This part is the outer skin of a foam-filled freezer door, 595 mm wide to match its cabinet, and 2,000 are made a year by a shop without a drawing press. Measured from the door's front face, centre line and lower edge, a formed plastic panel of 592.5 × 745.5 × 1.2 closes the back with its rear face 40 behind; hinge bushes 12 across enter both ends 286 right and 12 behind, and a handle 748 long hangs between brackets on both ends, each with M5 screws 258 and 282 left and 16 behind. A lock cup of 39 × 9 enters the top 33.5 left and 15.2 behind; an iced door may be pulled with 200 N at one end of the handle, 277.5 left, and foam is injected with the lower edge uppermost.

With no drawing press, the tray is folded from one sheet of galvanised steel, 0.76 thick, laser cut and powder coated. Its corners stay open after bending, so the top and bottom flanges run out to the sides and close them, ready for sealing before the foam goes in.

The side flanges are 38.7 deep and turn inward by 10. That gives the plastic panel a ledge to be taped to, with its rear face at 40. The top and bottom flanges have no such return; they run the full 40 and cover the panel's edges.

A 200 N pull at one end of the handle acts 7.5 outside the middle of its two screws, so the outer one takes 100 + 200 × 7.5 / 24 = 163 N, or 163 / (5 × 0.76) = 43 MPa on the edge of its hole.

Foam goes in through a 20 mm hole in the middle of the lower edge. As this edge is uppermost then, two 2 mm holes, 230 either side, let the last air out. The bush holes are 12.2 and the lock's slot 39.2 × 9.2, close enough to hold the foam back.

The part in FreeCAD (millimetres):

```python
"""Door pan. The door's lower edge is at z = 25, its front face at y = 0."""

import FreeCAD as App
import Part
from FreeCAD import Vector

PAN_T = 0.76
HALF = 297.5
SEAM = 0.2
TAPE = 0.1
NUT_PITCH = 24
FILL_D = 20
DOOR_LOW, DOOR_TOP, DOOR_T, PANEL_T, RETURN = 25, 773, 40, 1.2, 10
DOOR_FILL, DOOR_VENTS = (0, DOOR_T / 2, DOOR_LOW), [(x, DOOR_T / 2, DOOR_LOW) for x in (-230, 230)]  # it is foamed upside down
PIVOT_X = 286
PIVOT_Y = 12
BUSH_D = 12
GRIP_NUT = (-270, 16)
LOCK_X = -27.5
CAM_Y = 15.7
KEEPER = (39, 9, 9)
KEEPER_AT = (LOCK_X - 6, CAM_Y - 0.5, DOOR_TOP)
CLEAR = {3: 3.4, 4: 4.5, 5: 5.5, 6: 6.6, 8: 9}


def block(xs, ys, zs):
    spans = (xs, ys, zs)
    return Part.makeBox(*[abs(b - a) for a, b in spans], Vector(*[min(span) for span in spans]))


def holes(d, points, reach=8):
    return [Part.makeCylinder(d / 2, 2 * reach, Vector(x, y, z - reach)) for x, y, z in points]


def rounded(box, length, r):
    """Box with its edges of the given length rounded, except those at the open back of the door."""
    edges = [e for e in box.Edges if abs(e.Length - length) < 1e-4 and e.CenterOfMass.y < DOOR_T - 0.01]
    return box.makeFillet(r, edges)


NUT_HOLES = (-NUT_PITCH / 2, NUT_PITCH / 2)

t, bend, deep = PAN_T, 2 * PAN_T, DOOR_T - PANEL_T - TAPE

# front with the sides and their returns
zs = (DOOR_LOW + bend, DOOR_TOP - bend)
length = zs[1] - zs[0]
outside = rounded(block((-HALF, HALF), (0, deep), zs), length, bend)
inside = rounded(block((t - HALF, HALF - t), (t, deep - t), zs), length, t)
opening = block((RETURN - HALF, HALF - RETURN), (deep / 2, DOOR_T), zs)
sides = outside.cut(inside).cut(opening)

# front with the bottom and the top
xs = (bend - HALF, HALF - bend)
length = xs[1] - xs[0]
outside = rounded(block(xs, (0, DOOR_T), (DOOR_LOW, DOOR_TOP)), length, bend)
inside = rounded(block(xs, (t, DOOR_T), (DOOR_LOW + t, DOOR_TOP - t)), length, t)
ends = outside.cut(inside)

corners, cuts = [], []
for z, inward in ((DOOR_LOW, t), (DOOR_TOP, -t)):
    corners.append(block((SEAM - HALF, HALF - SEAM), (bend + 0.5, DOOR_T), (z, z + inward)))  # closes the corners
    cuts += holes(BUSH_D + SEAM, [(PIVOT_X, PIVOT_Y, z)])
    cuts += holes(CLEAR[5], [(GRIP_NUT[0] + x, GRIP_NUT[1], z) for x in NUT_HOLES])
cuts += holes(FILL_D, [DOOR_FILL])
cuts += holes(2, DOOR_VENTS)
keeper = (KEEPER[0] + SEAM, KEEPER[1] + SEAM, 4)
cuts.append(Part.makeBox(*keeper, Vector(*KEEPER_AT) - Vector(*keeper) * 0.5))

pan = sides.multiFuse([ends] + corners).removeSplitter()
result = pan.cut(cuts).removeSplitter()
Part.show(result)
```
